- Axle for the two rollers of a small caster, one roller on each side of a steel blade.
- Datum: the blade's middle plane. The blade is 3 mm thick, with a 5.98 mm hole that must hold the pin firmly.
- Each roller is 7.2 mm wide and starts 1.6 mm from the datum. It turns on a drawn-cup needle bearing, 6 x 10 x 6 mm without an inner ring, from 1.6 to 7.6 mm. Outside the bearing the roller's bore narrows to 6.2 mm.
- Each roller has to be kept on, with 0.1 mm of play on each side, and must come off for cleaning.
- Nothing may reach further than 10.5 mm from the datum.
- Load: 630 N from each roller, at walking speed, with dust about.
- 480 pins a year.

The needles run straight on the pin, so its surface is a bearing race. That calls for about 60 HRC and a ground finish. A through-hardened pin would be brittle round its threads. I therefore turn it from 16MnCr5 and case-harden it 0.3 mm deep with the thread plugged, which keeps the core and the thread tough. Then the 6 mm diameter is ground.

It is 17.8 mm long: both rollers, the blade and 0.1 mm of play on each side of each roller. An M3 thread runs right through, so a thin-headed screw at each end keeps its roller on and comes out for cleaning. The head has to be 8 mm wide, to overlap the roller's 6.2 mm bore by 0.9 mm all round; an ordinary M3 head would slip through. A head 1 mm thick ends 9.9 mm from the middle.

Each 630 N acts at the middle of its roller, 3.7 mm outside the blade. On a 6 mm pin with a 3 mm hole that gives 117 MPa, so the thread costs no needed strength. In the blade, 0.02 mm of interference holds the pin.

The model, in FreeCAD:

```python
"""Roller pin."""

import FreeCAD as App
import Part
from FreeCAD import Vector

ROLLER_WIDTH = 7.2
ROLLER_PLAY = 0.1
BLADE = 3
ROLLER_Y = BLADE / 2 + ROLLER_PLAY
PIN_D = 6

PIN_END = ROLLER_Y + ROLLER_WIDTH + ROLLER_PLAY
ROLLER_PIN = [(0, -PIN_END), (PIN_D / 2 - 0.2, -PIN_END), (PIN_D / 2, 0.5 - PIN_END), (PIN_D / 2, PIN_END - 0.5), (PIN_D / 2 - 0.2, PIN_END), (0, PIN_END)]

profile = Part.makePolygon([Vector(x, 0, z) for x, z in ROLLER_PIN + ROLLER_PIN[:1]])
axle = Part.Face(profile).revolve(Vector(0, 0, 0), Vector(0, 0, 1), 360)
axle = axle.cut(Part.makeCylinder(3 / 2, 2 * PIN_END, Vector(0, 0, -PIN_END)))  # tapped from both ends

result = axle
Part.show(result)
```
